Design the link between one key lock and five drawers in a medical cart. Heights count from the lock's axis, widths inward from the face of the right front column.

The lock's axis is 27 mm inward. Its 5 mm pin stands 7 mm off centre, on the column's side, and swings from 45 degrees below level to 45 above. The column has an upright groove, 4 mm wide and 10 mm deep, and the pin reaches past the groove's plane.

Each drawer has a plastic skirt, 2.1 mm thick at its lower edge, whose outer face is 14.1 mm inward. The skirts' lower edges are 101, 181, 261, 381 and 501 mm down. Each has a notch in its lower edge, 8 mm wide and 10 mm high, centred on the groove. The next drawer's rim can lie 23 mm below a skirt's edge. Drawer slides lie flat on the column across the groove, from 16.5 mm above each skirt's edge.

Turned one way, the key must free all five drawers; turned the other, each must withstand a 150 N pull. 3,000 a year.

A flat bar that slides in the column's groove needs no guides of its own, and the drawer slides across the groove keep it in. Laser cutting makes spine, five catches and head in one outline, with no bends. It is mild steel, zinc plated.

The pin's swing lifts the bar 7 x √2 = 9.9 mm. A cross slot in the head, 5.5 mm wide, takes up the pin's small sideways movement. Unlocked, the catches stand 2.5 mm under the skirts; locked, they reach 7.4 mm into the 10 mm notches. They are 16 mm high, which leaves 4.5 mm above the next drawer's rim.

Thickness follows from the pull. 150 N acts about 15 mm from the groove, and 3.42 mm steel sees 150 x 15.2 / (16 x 3.42² / 6) = 73 MPa. At 1.5 mm it would be about 380 MPa, and the catch would bend. In the 4 mm groove, 3.42 mm still slides freely.

The model, in OpenSCAD:

```openscad
// Lock bar, seen from the front. x counts from the cart's middle and y from the floor: the column's face is at x = 262, the lock's axis at (235, 860).

$fn = 96;

BAY = 262;
GROOVE_DEEP = 10;
SHALLOW = 80;
MEDIUM = 120;
DEEP = 240;
PITCHES = [SHALLOW, SHALLOW, MEDIUM, MEDIUM, DEEP];
FIRST_DRAWER = 821;
function sum_first(v, n) = n == 0 ? 0 : v[n - 1] + sum_first(v, n - 1);
DRAWER_TOPS = [for (k = [0 : len(PITCHES) - 1]) FIRST_DRAWER - sum_first(PITCHES, k)];
SKIRT_LOW = -62;
FASCIA_Z = 860;
LOCK_X = 235;
THROW = 7;
LOCK_PIN = 5;
BAR_T = 3.42;
CATCH_H = 16;
CATCH_X = 240;
CATCH_GAP = 2.5;
STROKE = THROW * sqrt(2);  // the pin swings from 45 degrees below to 45 above

// Rounds every corner of a profile, inner and outer.
module fillet(r) {
    offset(r = r) offset(r = -2 * r) offset(delta = r) children();
}

// Centred slot along x, length over its round ends.
module slot(length, d) {
    hull()
        for (side = [-1, 1])
            translate([side * (length - d) / 2, 0]) circle(d = d);
}

// Drawn unlocked, as it stands: a spine in the column's groove, a catch under each drawer's skirt, and a slotted head.
module lock_bar() {
    back = BAY + GROOVE_DEEP - 0.3;
    pin_z = FASCIA_Z - STROKE / 2;
    catches = [for (z = DRAWER_TOPS) z + SKIRT_LOW - CATCH_GAP - CATCH_H];
    lowest = catches[len(catches) - 1];

    linear_extrude(BAR_T)
        difference() {
            fillet(1.5) {
                translate([BAY + 0.3, lowest])
                    square([GROOVE_DEEP - 0.6, pin_z - lowest]);
                for (z = catches)
                    translate([CATCH_X, z])
                        square([back - CATCH_X, CATCH_H]);
                translate([LOCK_X - 5, pin_z - 10])
                    square([back - LOCK_X + 5, 20]);
            }
            translate([LOCK_X + (THROW + STROKE / 2) / 2, pin_z])
                slot(5 + LOCK_PIN + 0.5, LOCK_PIN + 0.5);
        }
}

lock_bar();
```
